- Six of these hold a low sheet cover above a rover's sample tray; thirty a year.
- Below: the tray and the deck under it, 5 mm together, with 3.4 mm holes. The screw comes up from underneath.
- Above: a 1.5 mm cover with 3.4 mm holes, whose underside must lie 24.5 mm above the tray. It is unscrewed from the top for cleaning while the lower joint stays tight.
- The cover's side flanges stop short of the tray, so these pieces carry everything that presses on it: allow a 100 N hand on one of them.
- Both joints use M3 screws.

Since the cover comes off alone, each end needs its own thread. I take 6 mm 6061 bar as it comes, face it to 24.5 mm and chamfer and tap both ends M3 in the collet; the outside needs no turning.

Each thread is 8 mm deep. With the drill's run-out and point the two holes take about 10 mm each, so some 4 mm of solid metal stays between them and the screws can't meet. An M3×12 from below reaches 7 mm in, an M3×8 from above 6.5 mm.

Six millimetres leaves a 1.5 mm wall round the thread and a ring that still bears outside a 3.4 mm hole. A 100 N push gives 100 / 21 = 5 MPa in the drilled section, so strength doesn't ask for a thicker bar.

The part in build123d (millimetres):

```python
"""Step spacer."""

from collections import namedtuple
from build123d import *

THIN, DECK_T, PLATE = 1.5, 2, 3  # sheet gauges; bends have an inside radius of one thickness
PITCH = {3: 0.5, 4: 0.7, 5: 0.8}
LEAD_IN = 0.4
SEAT_GRIP = 0.01
PIN_GRIP = 0.02
HALF_W = 145
DECK_Z = 187
INNER_W = HALF_W - PLATE
WALL_TOP = DECK_Z - DECK_T
TOP_ROW = 175
WALL_PITCH = 76
RAIL_SCREWS = [k * WALL_PITCH for k in (-1.5, -0.5, 0.5, 1.5)]
RAIL_WALL = 4
DECK_SCREWS, DECK_SCREW_Y = (-170, -50, 0, 50, 170), INNER_W - 13
PIN_AT = 32.5
PIN_D = 3
B608 = (8, 22, 7)
B684 = (4, 9, 4)
BLOCK_BOLTS = [(x, y) for x in (-16.5, 16.5) for y in (-11, 11)]
COUPLING_D = 16
SET_SCREWS = (-9.5, -22.5)
SHAFT_D = 6
BOX_HALF = 147
BOX_TOP = 311
BOX_IN, LID_Z, BAR = BOX_HALF - THIN, BOX_TOP - THIN, 10
REAR_POST_SIDE, REAR_POST_END, REAR_POST_Y = (204, 268), (212, 260), 130.5  # screw heights; the rear panel's screws across
FRONT_POST_SIDE, FRONT_POST_END = (202, 266, 304), (212, 290)
TOP_BAR_SCREWS = (-118, -71, -51, 51, 71, 118)
LID_SCREWS = (-61, 61)
FOOT_BAR_SCREWS = (-53, 53)
FOOT_BAR_Z = 202
FOOT_BAR_FEET = (-40, 40)
REST_SCREWS = (-12.5, 12.5)
CLEAT_CROSS = 14.5
TRAY_Z = DECK_Z + PLATE
STEP_TOP = 216
SERVO_H = 42
TAB_DROP = 15.5
SERVO_GAP = 0.5
SERVO_HOLES = [(x, y) for x in (-14, 34) for y in (-5, 5)]
TABLE_Z = 218
TURRET_H = 20
TURRET_BOLTS = [(x, y) for x in (-17.5, 17.5) for y in (-17.5, 17.5)]
SPINDLE_TOP = TABLE_Z - TRAY_Z
SEAT_T = 9
SEAT_RECESS = 2.5
CRADLE_BOLTS = [(x, y) for x in (-12, 12) for y in (-12, 12)]
CRADLE_Z = TABLE_Z + PLATE
CRADLE_GAP = 34
GUIDE_R = 48
GUIDE_SCREW = 13
COLLAR_H = 4
SHIELD_FELT_T = 4
FELT_SQUEEZE = 0.5
SHIELD_GAP = COLLAR_H + SHIELD_FELT_T - FELT_SQUEEZE
SHOULDER_Z = 236
ELBOW = (22, 216)
FOREARM = 97
ARM_IN = SERVO_GAP + SERVO_H
FORE_OUT = ARM_IN - TAB_DROP  # the forearm's plates lie under the servos' tabs
FORE_IN = FORE_OUT - PLATE
SPACER_D = 6
IDLER_FLANGE = 1
POST_PILOT = 6
POST_PILOT_L = 2.5
POST_BORE_L = 4
IDLER_L = ARM_IN - FORE_OUT - IDLER_FLANGE
HAND_T = 2
HAND_BACK = 15
CHEEK_SCREW = -22
FINGER_T = 7
X, Y, Z = Vector(1, 0, 0), Vector(0, 1, 0), Vector(0, 0, 1)
Drilled = namedtuple("Drilled", "kind d at along depth")  # kind: "tap" (through), "blind" (tapped) or "ream"
THREAD_L = 8


def across(at, along, depth=BAR, d=3):
    return Drilled("tap", d, Vector(at), along, depth)


def blind(at, along, depth=THREAD_L, d=3):
    return Drilled("blind", d, Vector(at), along, depth)


def drill_depth(hole):
    """Full-diameter depth of a blind hole's tap drill."""
    return hole.depth + 3 * PITCH[hole.d]


POST_L, STEP_SPACER_L = LID_Z - DECK_Z, STEP_TOP - THIN - TRAY_Z
FORE_SERVO_HOLES = [(y, -x) for x, y in SERVO_HOLES] + [(y, x - FOREARM) for x, y in SERVO_HOLES]
SPACER_LENGTHS = {"Long spacer": 2 * ARM_IN, "Short spacer": 2 * FORE_IN, "Step spacer": STEP_SPACER_L, "Shield spacer": SPINDLE_TOP - SHIELD_GAP - THIN}
FINGER_POST_L = TAB_DROP + FINGER_T + 0.3
DRILLED = {
    "Deck rail": [across((x, 0, WALL_TOP - TOP_ROW), Y, RAIL_WALL, 4) for x in RAIL_SCREWS]
    + [across((x, INNER_W - DECK_SCREW_Y, 0), Z, RAIL_WALL) for x in DECK_SCREWS],
    "Motor mount": [blind((x, y, -PLATE), -Z, 10, 4) for x, y in BLOCK_BOLTS],
    "Coupling": [across((0, COUPLING_D / 2, z), -Y, (COUPLING_D - d) / 2 + 1, 4) for z, d in zip(SET_SCREWS, (B608[0], SHAFT_D))],
    "Axle": [Drilled("ream", PIN_D - PIN_GRIP, Vector(0, B608[0] / 2, PIN_AT), -Y, B608[0])],
    "Rear post": [blind((0, 0, z - DECK_Z), Y) for z in REAR_POST_SIDE]
    + [across((-BAR / 2, BOX_IN - REAR_POST_Y, z - DECK_Z), X) for z in REAR_POST_END]
    + [blind((0, BAR, 0), Z), blind((0, BAR, POST_L), -Z)],
    "Front post": [across((0, 0, z - DECK_Z), Y) for z in FRONT_POST_SIDE] + [across((-BAR / 2, BAR / 2, z - DECK_Z), X) for z in FRONT_POST_END],
    "Top bar": [across((-BAR / 2, y, -BAR / 2), X) for y in TOP_BAR_SCREWS] + [across((0, y, 0), -Z) for y in LID_SCREWS],
    "Foot bar": [across((-BAR / 2, y, FOOT_BAR_Z - DECK_Z), X) for y in FOOT_BAR_SCREWS] + [blind((0, y, 0), Z) for y in FOOT_BAR_FEET],
    "Lid rest": [across((x, 0, 0), Y) for x in REST_SCREWS],
    "Nose cleat": [blind((0, 0, 0), Z), across((BAR / 2, 0, CLEAT_CROSS), -X)],
    "Turret": [blind((x, y, 0), Z, 10, 4) for x, y in TURRET_BOLTS],
    "Spindle": [across((x, y, SPINDLE_TOP), -Z, SPINDLE_TOP - TURRET_H - 1) for x, y in CRADLE_BOLTS],
    "Servo seat": [across((x, y, 0), Z, SEAT_T - SEAT_RECESS * (x < 0)) for x, y in SERVO_HOLES],
    "Turntable": [across((-GUIDE_R, y, PLATE), -Z, PLATE) for y in (-GUIDE_SCREW, GUIDE_SCREW)],
    "Cradle": [across((-x, s * FORE_OUT, SHOULDER_Z - CRADLE_Z + z), -s * Y, FORE_OUT - CRADLE_GAP / 2) for s in (-1, 1) for x, z in SERVO_HOLES],
    "Upper arm left": [Drilled("ream", B684[1] - SEAT_GRIP, Vector(*ELBOW, PLATE), -Z, PLATE)],
    "Forearm right": [across((x, y, PLATE), -Z, PLATE) for x, y in FORE_SERVO_HOLES],
    "Hand frame": [Drilled("ream", B684[1] - SEAT_GRIP, Vector(ARM_IN + HAND_T, 0, HAND_BACK), -X, HAND_T),
                   across((-ARM_IN - HAND_T, CHEEK_SCREW, HAND_BACK), X, HAND_T)],
    "Forearm left": [Drilled("ream", POST_PILOT, Vector(0, y, PLATE), -Z, PLATE) for y in (0, -FOREARM)],
    "Idler post": [across((0, 0, -POST_PILOT_L), Z, POST_PILOT_L + IDLER_L - POST_BORE_L - 0.5)],
    "Finger post": [blind((0, 0, 0), Z, 7), blind((0, 0, FINGER_POST_L), -Z, 7)],
    **{name: [blind((0, 0, 0), Z), blind((0, 0, length), -Z)] for name, length in SPACER_LENGTHS.items()},
}


def outline(points, mode=Mode.ADD):
    turn = sum(a[0] * b[1] - a[1] * b[0] for a, b in zip(points, [*points[1:], points[0]]))
    Polygon(*(points if turn > 0 else points[::-1]), align=None, mode=mode)


def turned(profile, mode=Mode.ADD, on=Plane.XY):
    """Revolves a closed list of (diameter, z) about the plane's normal."""
    with BuildSketch(Plane(on.origin, on.x_dir, -on.y_dir)) as half:
        outline([(d / 2, z) for d, z in profile])
    revolve(half.sketch, Axis(on.origin, on.z_dir), mode=mode)


def drill(piece):
    """The piece's tapped and reamed holes; a blind one ends in its tap drill's point."""
    for hole in DRILLED[piece]:
        core, end = hole.d - PITCH.get(hole.d, 0), [(0, hole.depth)]
        if hole.kind == "blind":
            end = [(core, hole.depth), (core, drill_depth(hole)), (0, drill_depth(hole) + 0.3 * core)]
        turned([(0, 0), (hole.d, 0), (hole.d, hole.depth), *end], Mode.SUBTRACT, Plane(hole.at, z_dir=hole.along))


def shaft_end(d, z, way):
    """The two points of a lead-in chamfer on a shaft, in rising z; way is +1 at its upper end."""
    return [(d, z - way * LEAD_IN), (d - 2 * LEAD_IN, z)][::way]


def spacer_outside(name):
    return [*shaft_end(SPACER_D, 0, -1), *shaft_end(SPACER_D, SPACER_LENGTHS[name], 1)]


name = "Step spacer"

with BuildPart() as rod:
    turned([(0, 0), *spacer_outside(name), (0, SPACER_LENGTHS[name])])
    drill(name)

result = rod.part
```
